- Holds a syringe and its screw drive in line, in a model submersible's stern.
- Datum: hull axis and joint plane, aft positive.
- Gear motor: face at 4, 4 mm boss, two M1.6 threads 9 apart.
- Lead screw: its 8 mm coupling sits on the motor's shaft, from 8 aft, and thrusts forward through a 7 mm washer, 0.5 thick, on the motor's wall.
- Syringe barrel: 22 mm outside, 20 bore, open rim at 50.8. A cap holds it from aft, seated at 74, with screws 15.4 either side.
- Plunger: 18 mm flange that follows the piston into the barrel's rim; a 3 mm fin, 8.5 below the axis, sweeps from 18 to 50 and must not turn.
- Two limit switches, 12.8 long, both 12.3 to starboard of the axis, seated 5.5 below it, centred at 17.9 and 42.1; M2 screws 6.5 apart, adjustable. A cam on the plunger works them.
- Keel weights: tops 27 below, from 9.05 to 27.5 and 42 to 60.5; M3 threads on the first face, ±8, 31 below.
- Enters through a 74 mm bore.
- Thrust 20 N, 82 N when stalled; it must not reach the hull.
- 10 a year.

The thrust starts at the motor and ends at the barrel, so one piece joins the two and the force closes inside it. Sintered PA12 gives sleeve, groove and brackets together; it is built with the sleeve upright, to keep that round.

The sleeve's 22.3 mm bore takes the barrel. Its shoulder, 19 mm in bore, stops the barrel's rim but lets the 18 mm flange through.

The motor's wall is 3.5 mm thick and stands on a deck 5.5 mm below the axis. Stalled, its root sees 82 × 5.5 / (16 × 3.5² / 6) = 14 MPa, against some 45 for the material. A side wall, 2 mm thick, ties it to the sleeve as well.

The fin runs in a 3.5 mm groove, sunk through the deck. Holes of 3.2 mm let each M2 switch screw shift 0.6 mm either way. The aft switch, though, ends at 48.5 and the sleeve begins at 48.8, so it can go only 0.3 mm aft; forward, where it trips sooner, it has the full 0.6. A floor rests on both keel weights, and a lip takes two M3 screws at the open end.

The model, in build123d:

```python
"""Ballast frame. Carries the gear motor, the guide for the plunger's fin, the limit switches and the syringe in one line. The piston's thrust closes within it.

The origin is on the hull's axis, in the joint plane: x to starboard, y up, z aft."""

from build123d import *

BOND = 0.05  # film of epoxy or solder
HULL_R = 44
SEAL_GAP = 4  # between the rims of the hull's two halves
RIM_T = 2
SEAT_T = 5
ENVELOPE_R = 35.4
KEEL_L = 18.5
KEEL_TOP = -27
KEEL_AFT = 42  # where the aft keel weight begins
KEEL_SCREW_X = 8
KEEL_SCREW_Y = -31
LIP_W, LIP_T, FRAME_T = 26, 3, 2
POST_D = 5.5
PILOT_D = 1.7
STROKE = 22  # 6.9 ml
BARREL_D = 22
BARREL_L = 30
BARREL_END = 82
BARREL_FLOOR = 1.2
PISTON_AT = 62
PLUNGER_L = 33
FIN_W = 3
FIN_DEPTH = 8.5
CAM_X = 7.1
CAM_L = 5
GEARMOTOR_AT, MOTOR_WALL, MOTOR_WALL_W = 4, 3.5, 16
N20_H = 10
N20_BOSS = 4
N20_SCREWS = 9
N20_HEAD_SINK = 1.8  # its screws enter 1.3 of the 1.5 that the gearbox allows
DECK_Y, DECK_W, SLEEVE_END, SLEEVE_T, SHOULDER_BORE = -5.5, 15.5, 74, 1.5, 19
TIE_X, TIE_TOP = -9.5, 2  # a wall that carries the piston's thrust from the sleeve back to the motor
CAP_SCREWS = 30.8
CAP_BOSS_L = 8
SWITCH_PITCH = 6.5
SWITCH_PX = -1.5
SWITCH_FREE = 5.9
SWITCH_PRESS, SWITCH_LEAD = 0.7, 1.1  # it trips on the cam's ramp, 0.4 before the end of the stroke
SWITCH_SET_D = 3.2
UP = Align.CENTER, Align.CENTER, Align.MIN
DOWN = Align.CENTER, Align.CENTER, Align.MAX
SIDES = -1, 1
RIM_Z = SEAL_GAP / 2 + RIM_T
KEEL_AT = RIM_Z + SEAT_T + BOND  # the forward keel weight butts on the seat, a ring inside the hull's open end


def turned(*corners):
    """The half section of a round piece, through corners (radius, z)."""
    with BuildSketch(Plane.XZ) as section:
        with BuildLine():
            Polyline(*corners, close=True)
        make_face()
    return section.sketch


def slab(x0, x1, y0, y1, z0, z1):
    return Solid.make_box(abs(x1 - x0), y1 - y0, z1 - z0, Plane((min(x0, x1), y0, z0)))


def keel_lip(top, screws):
    """The end plate by which a chassis is screwed to its keel weight."""
    with BuildPart() as lip:
        with BuildSketch(Plane.XY.offset(KEEL_AT)):
            Circle(ENVELOPE_R)
            with Locations((0, top)):
                Rectangle(LIP_W, HULL_R, align=(Align.CENTER, Align.MAX), mode=Mode.INTERSECT)
            with Locations(*[(n * KEEL_SCREW_X, KEEL_SCREW_Y) for n in screws]):
                Circle(3.4 / 2, mode=Mode.SUBTRACT)
        extrude(amount=-LIP_T)
    return lip.part


def flat_at(x, y, z):
    """A level place in a half: z up, y toward the joint."""
    return Pos(x, y, z) * Rot(-90, 0, 0)


CRADLE_FLOOR = KEEL_TOP + FRAME_T
BARREL_AT = BARREL_END - BARREL_FLOOR - BARREL_L
PLUNGER_AT = PISTON_AT - PLUNGER_L
SWITCH_X = CAM_X - SWITCH_PRESS + SWITCH_FREE


def switch_place(end):
    """The limit switch at the full (-1) or the empty (1) end of the stroke; its plunger faces the cam."""
    return flat_at(SWITCH_X, DECK_Y, PLUNGER_AT + CAM_L / 2 + end * (STROKE / 2 + SWITCH_LEAD) + SWITCH_PX) * Rot(0, 0, 90)


SWITCH_SCREWS = [switch_place(end) * Pos(side * SWITCH_PITCH / 2, 0) for end in SIDES for side in SIDES]
SLEEVE_BORE = BARREL_D + 0.3

start, mouth, end = KEEL_AT - LIP_T, BARREL_AT - FRAME_T, SLEEVE_END
guide, bore, tie, foot = FIN_W / 2 + 0.25, SLEEVE_BORE / 2, TIE_X - FRAME_T, KEEL_AFT + KEEL_L
with BuildPart() as frame:
    add(keel_lip(DECK_Y, SIDES))
    add(slab(-LIP_W / 2, LIP_W / 2, KEEL_TOP, CRADLE_FLOOR, start, foot))
    add(slab(-FRAME_T / 2, FRAME_T / 2, CRADLE_FLOOR, DECK_Y - FRAME_T, start, foot))
    add(slab(-LIP_W / 3, LIP_W / 3, CRADLE_FLOOR, DECK_Y - FRAME_T, mouth, BARREL_AT))
    add(slab(-guide - FRAME_T, guide + FRAME_T, -FIN_DEPTH - 0.5 - FRAME_T, DECK_Y, start, mouth))
    add(slab(tie, DECK_W, DECK_Y - FRAME_T, DECK_Y, start, mouth))
    add(slab(tie, TIE_X, DECK_Y, TIE_TOP, start, mouth))
    for x, top in ((tie, TIE_TOP), (-MOTOR_WALL_W / 2, N20_H / 2)):
        add(slab(x, MOTOR_WALL_W / 2, DECK_Y - 2 * FRAME_T, top, GEARMOTOR_AT, GEARMOTOR_AT + MOTOR_WALL))
    with Locations((0, 0, mouth)):
        Cylinder(bore + SLEEVE_T, end - mouth, align=UP)
    with BuildSketch(Plane.XY.offset(end)):
        SlotCenterToCenter(CAP_SCREWS, POST_D)
        with GridLocations(CAP_SCREWS, 0, 2, 1):
            Circle(PILOT_D / 2, mode=Mode.SUBTRACT)
    extrude(amount=-CAP_BOSS_L)
    with Locations(*SWITCH_SCREWS):
        Cylinder(SWITCH_SET_D / 2, FRAME_T, align=DOWN, mode=Mode.SUBTRACT)
    revolve(turned((0, mouth), (SHOULDER_BORE / 2, mouth), (SHOULDER_BORE / 2, BARREL_AT), (bore, BARREL_AT), (bore, end - 0.5), (bore + 0.5, end), (0, end)), Axis.Z, mode=Mode.SUBTRACT)
    add(slab(-guide, guide, -FIN_DEPTH - 0.5, DECK_Y, KEEL_AT + FRAME_T, mouth), mode=Mode.SUBTRACT)
    with Locations((0, 0, GEARMOTOR_AT)):
        Cylinder(N20_BOSS / 2 + 0.15, MOTOR_WALL, align=UP, mode=Mode.SUBTRACT)
    with Locations((0, 0, GEARMOTOR_AT + MOTOR_WALL)), GridLocations(N20_SCREWS, 0, 2, 1):
        CounterBoreHole(1.9 / 2, 3.5 / 2, N20_HEAD_SINK, MOTOR_WALL)

result = frame.part
```
